A worm gearbox with a hollow output drives a litter rotor by roller chain. This shaft links the two.

Zero is the outer end face of the gearbox's hollow shaft; outward is positive.

- Hollow shaft: bore 14, from −68 to 0, with a keyway for a 5 × 5 key. Its inner end is open and can be reached with a tool.
- Chain wheel: bore 20, keyway for a 6 × 6 key, occupying +13 to +38.5. An M6 set screw in its hub, opposite the keyway, keeps it from sliding along the shaft. The chain runs at +16.5, on a pitch radius of 26.3.
- Torque: 15 N·m steady, 30 N·m peak, at 200 rpm, in either direction.
- The shaft must not creep out of the gearbox.
- Exposed to salt spray and sand.
- 40 a year.

The gearbox allows only 14 mm, and that neck carries everything. At peak the chain pulls 30 / 0.0263 = 1140 N. At 16.5 from the shoulder that bends the neck with 19 N·m: 70 MPa, with 56 MPa of torsion. Together they make about 120 MPa before the step and the keyseats raise it. Ordinary stainless, with a yield near 205, would leave little for that, so the shaft is 42CrMo4, zinc plated against the salt.

It is turned from both ends. The 14 mm part is 67 long, 1 short of the hollow shaft. An M5 thread in its end takes a screw and washer, which bear on the hollow shaft and pull the 20 mm shoulder tight against the other end.

The outer part is 39.5 long and holds the whole wheel. Round-ended keyseats take keys 36 and 22 long; the longer one ends 16 from the shoulder, away from the worst bending.

The part in build123d (millimetres):

```python
"""Pinion shaft, along z. The outer end face of the gearbox's hollow shaft, the brief's zero, is at z = 371.5; +z points outward.
The chain wheel's hub points outward, so that the chain pulls only 16.5 from the shoulder."""

from build123d import *

KEY = {25: (8, 7, 4), 20: (6, 6, 3.5), 18: (6, 6, 3.5), 14: (5, 5, 3), 25.4: (6.35, 6.35, 3.6)}  # width, height, depth in the shaft: DIN 6885, and ANSI B17.1 for 1 in
ROTOR_GEAR = dict(wide=63, centres=30, half=40, bore=14, spigot=50, circle=65, screw=6, motor=60, long=135)
SPIGOT = 2.5
CHAIN_X = -388
MOTOR_FACE = 369


def side(x):
    """The sketch plane (y, z) at that x; it looks toward +x."""
    return Plane.YZ.offset(x)


def slots(plane, centres, long, wide, depth, angle=0, mode=Mode.SUBTRACT):
    with BuildSketch(plane) as drawn:
        with Locations(*centres):
            SlotOverall(long, wide, rotation=angle)
    extrude(drawn.sketch, amount=depth, mode=mode)


def turned(profile, at=Plane.XY, mode=Mode.ADD):
    """Revolves (radius, height) points about the normal of a plane."""
    with BuildSketch(Plane(at.origin, x_dir=at.x_dir, z_dir=-at.y_dir)) as drawn:
        Polygon(*profile, align=None)
    revolve(drawn.sketch, Axis(at.origin, at.z_dir), mode=mode)


def keyseat(d, middle, long):
    """A round-ended keyseat on the +x side of a shaft along z."""
    wide, _, deep = KEY[d]
    slots(side(d / 2 - deep), [(0, middle)], long, wide, deep + 1, 90)


PINION_END, PINION_TIP = MOTOR_FACE - ROTOR_GEAR["wide"] - SPIGOT, 23 - CHAIN_X
PINION_KEY, PINION_WHEEL_KEY = (MOTOR_FACE - ROTOR_GEAR["wide"] / 2, 36), (9 - CHAIN_X, 22)

start, collar = PINION_END + 1, MOTOR_FACE + SPIGOT
with BuildPart() as part:
    turned([(0, start + 14), (2.5, start + 14), (2.5, start), (6.3, start), (6.99, start + 0.7), (6.99, collar), (9.99, collar), (9.99, PINION_TIP - 1), (9, PINION_TIP), (0, PINION_TIP)])
    keyseat(14, *PINION_KEY)
    keyseat(20, *PINION_WHEEL_KEY)

result = part.part
```
